An air hose of 8 mm and a signal cable of 6 mm run side by side down the centre of a robot's wrist. They need a guide that turns with the tool flange and keeps the reducer's oil out. Heights are from the flange's tool face.

- Flange: an M20 x 1.5 thread from 6 to 13 mm, then a 22 mm bore up to 18 mm. Oil stands above it.
- Motor: its hollow shaft has a 24 mm bore and turns at up to 4,000 rpm round the guide. A lip seal, 22 x 28 x 4, turns with it at 100 to 104 mm.
- A second such seal stands still in the motor's cap, at 319 to 323 mm.
- A rotary union with an M20 x 1.5 female thread screws on from 331 to 342 mm.

The seals are fitted first, so the guide has to pass through them. Its only load is the union's drag. Yearly need: 200.

Hose and cable lie side by side in a little over 14 mm, so the bore is 15 mm. The seals set the outside at 21.96 mm, which leaves 1 mm all round in the motor's shaft.

At 4,000 rpm the lower lip rubs at π × 0.022 × 4,000 / 60 = 4.6 m/s. Soft steel would soon show a groove, so I take drawn C45 tube, induction harden it and grind it.

Both ends carry M20 x 1.5, which is smaller than the ground part. A short taper below the upper thread lets the lips slide on. It falls 0.98 mm. In a length of 1 mm that would be 44°, and shaft seals want 15 to 30°, or a lip can fold or be cut. So the taper is 3 mm long, from 325 to 328 mm, which gives 18° and still ends below the union. The tube starts at 1 mm, so it comes out below the flange's thread and leaves room for a lock nut.

Just above the lower thread I turn a neck of 18 mm, 3.4 mm wide. In the flange's 22 mm bore it leaves 2 mm for an O-ring of 2.5 mm cord, which stops the oil. The wall there is 1.5 mm, enough for a tube that only drags the union round.

The model, in CadQuery:

```python
"""Feed tube."""

import cadquery as cq

LEAD_IN = 0.5
SLIP = 0.04  # play of a pilot, off the shaft

WRIST_DROP = 278
O_RING_GROOVE = (3.4, 2)
SMALL_SERVO_LENGTH = 195
BARREL_Z = (-235, -150)
FEED_THREAD = (20, 1.5)
FEED_BORE = 15
UNION_SEAT = 19
MOTOR_4_Z = WRIST_DROP + BARREL_Z[1]
FEED_Z = (1, MOTOR_4_Z + SMALL_SERVO_LENGTH + UNION_SEAT)
FEED_SEAL = (22, 28, 4)
FEED_SEAT_Z = 13
FEED_NECK = 18

FEED_D = FEED_SEAL[0] - SLIP
groove_top = FEED_SEAT_Z + O_RING_GROOVE[0]

# half section as (radius, z)
section = [
    (FEED_BORE / 2, FEED_Z[0]),
    (FEED_THREAD[0] / 2, FEED_Z[0]),
    (FEED_THREAD[0] / 2, FEED_SEAT_Z),
    (FEED_NECK / 2, FEED_SEAT_Z),
    (FEED_NECK / 2, groove_top),
    (FEED_D / 2 - LEAD_IN, groove_top),
    (FEED_D / 2, groove_top + LEAD_IN),
    (FEED_D / 2, FEED_Z[1] - 17),  # the seals go on over the taper of 18 degrees below its upper thread
    (FEED_THREAD[0] / 2, FEED_Z[1] - 14),
    (FEED_THREAD[0] / 2, FEED_Z[1]),
    (FEED_BORE / 2, FEED_Z[1]),
]

result = (
    cq.Workplane("XZ")
    .polyline(section)
    .close()
    .revolve(360, (0, 0, 0), (0, 1, 0))
    # lead-in on the bore and the threads at both ends
    .faces("<Z or >Z")
    .edges()
    .chamfer(LEAD_IN)
)
```
